A small tracking camera needs a mount that holds its lens over the image sensor and keeps all other light out. Heights are from the circuit board's front face, on the lens axis. The sensor, 5.4 x 4.6 x 0.9 mm, lies centred there. Two 2.2 mm holes in the board, 10 mm either side of the axis, can be reached from behind.

The lens is a stock M12 x 0.5 barrel weighing about 4 g. In focus, its thread runs from 5.6 to 17.3 mm, where a 14 mm grip ring begins. Users focus by turning the lens, must be able to lock it by hand with a small screwdriver, and change lenses now and then. Production is 3,000 a year, for use indoors.

It has to be dark inside, threaded and screwed down, all in one small piece, so it is moulded in black polycarbonate. Fine threads are hard to release from a simple mould: the bore is cored at 11.4 mm, which its draft narrows to 11.15 mm at the top. It is afterwards opened to 11.5 mm, the tapping size, and the M12 x 0.5 thread cut.

A box 16.6 mm square with 1.3 mm walls covers the sensor. On it stands a 14.4 mm tube up to 14.2 mm. The lens has 7.4 mm of thread, nearly 15 turns, and its ring can still come down 3.1 mm for focusing. A 12.4 mm countersink helps the thread start.

Two ears, 4.5 mm high, have 1.6 mm pilot holes for tapping screws from behind the board. A radial M2 hole near the tube's top takes a lock screw. The wall there is only 1.2 mm, three turns of thread, so that screw is done up finger-tight. The box and ears have 1 degree of draft, the tube and bore half a degree.

The part in CadQuery (millimetres):

```python
"""Lens holder."""

import cadquery as cq

M2 = 2.0
TAPPING_PILOT = 1.6
HOLDER_SCREW_X = 10.0
MOUNT_D = 12.0
HOLDER_W, HOLDER_BOX_H, HOLDER_WALL, HOLDER_CORNER_R = 16.6, 8.1, 1.3, 1.0
HOLDER_TUBE_D, HOLDER_H = 14.4, 14.2
HOLDER_EAR_D, HOLDER_EAR_H = 4.4, 4.5
HOLDER_DRAFT, HOLDER_LEAD_IN = 1.0, 0.4
HOLDER_CORE_D = 11.4
LOCK_Z = 11.8


def drafted_box(width, height):
    """A square block with round corners, drafted sides and a rounded top edge."""
    profile = cq.Sketch().rect(width, width).vertices().fillet(HOLDER_CORNER_R).reset()
    return (
        cq.Workplane("XY")
        .placeSketch(profile)
        .extrude(height, taper=HOLDER_DRAFT)
        .faces(">Z")
        .edges()
        .fillet(HOLDER_LEAD_IN)
    )


def lens_holder_moulding():
    """The holder before its two threads are cut."""
    tube = (
        cq.Workplane("XY", origin=(0, 0, HOLDER_BOX_H))
        .circle(HOLDER_TUBE_D / 2)
        .extrude(HOLDER_H - HOLDER_BOX_H, taper=HOLDER_DRAFT / 2)
    )
    ears = (
        cq.Workplane("XY")
        .slot2D(2 * HOLDER_SCREW_X + HOLDER_EAR_D, HOLDER_EAR_D)
        .extrude(HOLDER_EAR_H, taper=HOLDER_DRAFT)
    )
    # the sensor's dark room
    room = drafted_box(HOLDER_W - 2 * HOLDER_WALL, HOLDER_BOX_H - HOLDER_WALL)
    # the cored bore
    bore = (
        cq.Workplane("XY")
        .circle(HOLDER_CORE_D / 2)
        .extrude(HOLDER_H, taper=HOLDER_DRAFT / 2)
    )
    return (
        drafted_box(HOLDER_W, HOLDER_BOX_H)
        .union(tube)
        .union(ears)
        .cut(room)
        .copyWorkplane(cq.Workplane("XY", origin=(0, 0, HOLDER_EAR_H)))
        .pushPoints([(-HOLDER_SCREW_X, 0), (HOLDER_SCREW_X, 0)])
        .hole(TAPPING_PILOT)
        .cut(bore)
    )


holder = (
    lens_holder_moulding()
    .copyWorkplane(cq.Workplane("XY", origin=(0, 0, HOLDER_H)))
    .pushPoints([(0, 0)])
    .cskHole(MOUNT_D, MOUNT_D + HOLDER_LEAD_IN, 90)
    .copyWorkplane(cq.Workplane("ZX", origin=(0, HOLDER_TUBE_D / 2, LOCK_Z)))
    .pushPoints([(0, 0)])
    .hole(M2, HOLDER_TUBE_D / 4)
)

result = holder
```
